Design the piece on a moving table that trips three light barriers in the base below. The table travels 10 mm each way.

**Datum:** the height of the beams, and the seat face on the table's side; "behind" means toward the sensors.

- Beams at −16.5, 0 and +16.5 mm along the travel. The outer two must switch exactly at the ends of travel; the middle one must be covered at mid-travel.
- Each sensor has a 2 mm slot centred on the beam height, open toward the seat face: mouth 1 mm behind it, floor 3.8 mm behind it.
- Seat: a recess 2 mm deep and 11 mm wide with a half-round top, centred 7 mm above the beams. It is open at the table's underside, 5 mm above the beams. One M2 thread 8 mm above them.
- A fixed cover lies 1 mm in front of the seat face, below the table.
- No load beyond its own weight. 240 a year.

The outer beams stand 16.5 mm from the middle and must switch at 10 mm of travel, so the blade ends lie at ±6.5 mm. At mid-travel the same blade covers the middle beam, and its edge gives the pre-home signal.

With only 1 mm between seat face and cover, the piece must be thin: 0.5 mm stainless 304, laser cut. One bend turns the lower edge into the slots. The lip reaches 3.3 mm behind the seat face, which is 2.3 mm into the slot and 0.5 mm short of its floor. It lies at beam height with 0.75 mm above and below.

A single screw would let the flag twist. The tab therefore copies the recess, half-round top included, at 10.7 mm wide. Its edges locate it with 0.15 mm on each side, and the M2 screw only clamps. That play can still put the blade ends 0.15 mm off along the travel, and a slight tilt puts them further off. The flag is therefore set before the screw is tightened: with the table at one end of its travel, shift the flag until the outer beam just switches. The other end then follows, because the blade's 13 mm is the 33 mm between the outer beams less the 20 mm of travel.

CAD program (build123d, mm):

```python
"""Flag. x runs along the travel and y is up, with the beams at y = 12; the seat face is z = 0 and the sensors lie toward -z."""

from build123d import *

CLEAR = {2: 2.4, 2.5: 2.9, 3: 3.4, 4: 4.5, 6: 6.6}
AXIS_Z = 17
TRAVEL = {"feed": (-20, 10), "cross": (-10, 10), "lift": (-4, 16)}
SENSOR_X, SENSOR_Z = (-16.5, 0, 16.5), 12  # limit, pre-home, limit
FLAG_SEAT_D = 11
FLAG_SEAT_Z = 19
FLAG_SCREW_Z = 20
FLAG_T, FLAG_LIP = 0.5, 3.3
PX = (1, 0, 0)


def folded(xs, y, t, reach):
    """A flange of sheet t thick, bent down from y at an inside radius of t."""
    with BuildSketch(Plane.YZ.offset(xs[0])) as section:
        with Locations((y, -t)):
            Circle(2 * t)
            Circle(t, mode=Mode.SUBTRACT)
            Rectangle(2 * t, 2 * t, align=(Align.MAX, Align.MIN), mode=Mode.INTERSECT)
        with Locations((y - t, -t)):
            Rectangle(t, reach - t, align=Align.MAX)
    extrude(section.sketch, xs[1] - xs[0], dir=PX)


def blade(kind):
    """Ends of a flag's blade, which reach the limit beams at the ends of the travel."""
    return SENSOR_X[0] - TRAVEL[kind][0], SENSOR_X[-1] - TRAVEL[kind][1]


FLAG_BEND_Z = SENSOR_Z + 1.5 * FLAG_T
kind = "cross"

(near, far), tab = blade(kind), FLAG_SEAT_D / 2 - 0.15
root, under = max(near - 2, -tab), AXIS_Z - 0.2
with BuildPart() as part:
    with BuildSketch():
        Polygon((near, FLAG_BEND_Z), (far, FLAG_BEND_Z), (far, under - 1.5), (tab, under), (tab, FLAG_SEAT_Z), (-tab, FLAG_SEAT_Z),
                (-tab, AXIS_Z + 0.1), (root, AXIS_Z), (near, under - 1.5), align=None)
        with Locations((0, FLAG_SEAT_Z)):
            Circle(tab, arc_size=180, align=(Align.CENTER, Align.MIN))
        with Locations((0, FLAG_SCREW_Z)):
            Circle(CLEAR[2] / 2, mode=Mode.SUBTRACT)
    extrude(amount=FLAG_T)
    folded((near, far), FLAG_BEND_Z, FLAG_T, FLAG_LIP)

result = part.part
```
